A track tensioner has a compression spring round a threaded M16 rod. Both ends of the spring need a seat, the same part at each end: 160 a year in all.

The spring is 65 mm outside, of 12 mm wire. It pushes with 4.1 kN at rest and 7.1 kN when a stone forces the track's wheel back. One seat leans on an M16 nut, 24 mm across flats. The other leans on a flat plate with a 17 mm hole for the rod. At the end of the stroke a second nut of that size, inside the spring, runs against this seat's inner face; its place on the rod will be set to suit.

The seat must centre the spring on the rod and let the rod slide. It works in mud.

The nut pushes near the rod and the spring pushes further out, so the seat is a small plate in bending. A stepped ring handles this and centres the spring at once.

The flange is 66 mm across, enough to cover the 65 mm spring, and 5 mm thick. A 39 mm spigot enters the spring's 41 mm inside with 1 mm all round. It makes the middle 13 mm thick, where the nut bears, and offers the stop nut a flat face.

The weakest place is the flange at the spigot's root. The wire's centre lies 7 mm outside it, so 7.1 kN gives about 406 N mm per mm of circumference. In 5 mm that is 97 MPa, which S235 bears.

The 17 mm bore slides over the rod. All this is plain turning from bar, with small chamfers, then zinc plating.

The part in CadQuery (millimetres):

```python
"""Spring seat."""

import cadquery as cq

EDGE = 0.5  # lead-in on turned edges
SEAT_D, SEAT_T, SEAT_SPIGOT, SEAT_L, SEAT_BORE = 66, 5, 39, 13, 17

result = (
    cq.Workplane("XY")
    .circle(SEAT_D / 2)
    .extrude(SEAT_T)
    .faces("<Z or >Z")
    .edges()
    .chamfer(EDGE)
    .union(cq.Workplane("XY").circle(SEAT_SPIGOT / 2).extrude(SEAT_L).faces(">Z").edges().chamfer(1))
    .cut(cq.Workplane("XY").circle(SEAT_BORE / 2).extrude(SEAT_L))
)
```
